- Needed: 20 a year, two per exoskeleton, one on the inner side of each foot.
- Job: screens the gap between a shoe plate and the arch of the shoe above it from knocks by the other foot.
- Datum: middle of the plate's 6 mm thick edge, halfway between two M3 threads that lie 44 mm apart in that edge. y runs to the heel, z up.
- The edge is straight from y −80 to +40.
- The shoe's underside is at z 21 at y −35, z 29 at y +5 and z 33 at y +45. The shoe twists sideways over this part when it is released, so it must not touch.
- Under the plate sits a force sensor. Its fixed half begins at z −12 and reaches out to the plate's edge; contact would falsify the reading.
- The same part should fit left and right feet.

The guard only has to stand upright on an edge and take a kick, so a flat piece is enough: 4 mm 6061, laser-cut, with no bend.

It is 80 mm long, which keeps it on the straight part of the edge. Its lower side is at z −9, 3 mm above the sensor's fixed half. The upper side is an arc of about 53 mm radius, from z 7 at both ends to z 25 in the middle. That follows the arch and leaves about 2 mm under the shoe at the closest point, so the shoe can twist free over it.

Two 3.4 mm holes take M3 screws into the edge. The outline is symmetrical about its middle, so one part serves both feet. The lower corners are rounded to 2 mm.

The model, in FreeCAD:

```python
"""Arch guard. Flat: x runs to the heel, y up (the brief's y and z).

The origin is on the floor below the ankle axis; the brief's datum lies at x -35, y 51.
"""

import math

import FreeCAD as App
import Part
from FreeCAD import Vector

CLEAR = {3: 3.4, 4: 4.5, 5: 5.5, 6: 6.6, 8: 9}
BASE_T = 6
TREAD_T = 8
SOLE_T = 6
SOLE_Z = BASE_T + TREAD_T + SOLE_T
LOAD_CELL_H = 28
LOAD_CELL_Y = -35
SHOE_PLATE_Z = SOLE_Z + LOAD_CELL_H
SHOE_PLATE_T = 6
GUARD_T = 4
GUARD_L = 80
GUARD_Z = (42, 58, 76)
GUARD_SCREWS = (-22, 22)
CORNER_R = 2

GUARD_HOLES = [(LOAD_CELL_Y + y, SHOE_PLATE_Z + SHOE_PLATE_T / 2) for y in GUARD_SCREWS]

(low, shoulder, top), toe, heel = GUARD_Z, LOAD_CELL_Y - GUARD_L / 2, LOAD_CELL_Y + GUARD_L / 2
inset = CORNER_R * (1 - math.sqrt(0.5))

toe_low = Vector(toe + CORNER_R, low, 0)
heel_low = Vector(heel - CORNER_R, low, 0)
heel_side = Vector(heel, low + CORNER_R, 0)
heel_top = Vector(heel, shoulder, 0)
toe_top = Vector(toe, shoulder, 0)
toe_side = Vector(toe, low + CORNER_R, 0)

outline = Part.Wire([
    Part.LineSegment(toe_low, heel_low).toShape(),
    Part.Arc(heel_low, Vector(heel - inset, low + inset, 0), heel_side).toShape(),
    Part.LineSegment(heel_side, heel_top).toShape(),
    Part.Arc(heel_top, Vector(LOAD_CELL_Y, top, 0), toe_top).toShape(),
    Part.LineSegment(toe_top, toe_side).toShape(),
    Part.Arc(toe_side, Vector(toe + inset, low + inset, 0), toe_low).toShape(),
])
part = Part.Face(outline).extrude(Vector(0, 0, GUARD_T))

for x, y in GUARD_HOLES:
    part = part.cut(Part.makeCylinder(CLEAR[3] / 2, GUARD_T, Vector(x, y, 0)))

result = part
Part.show(result)
```
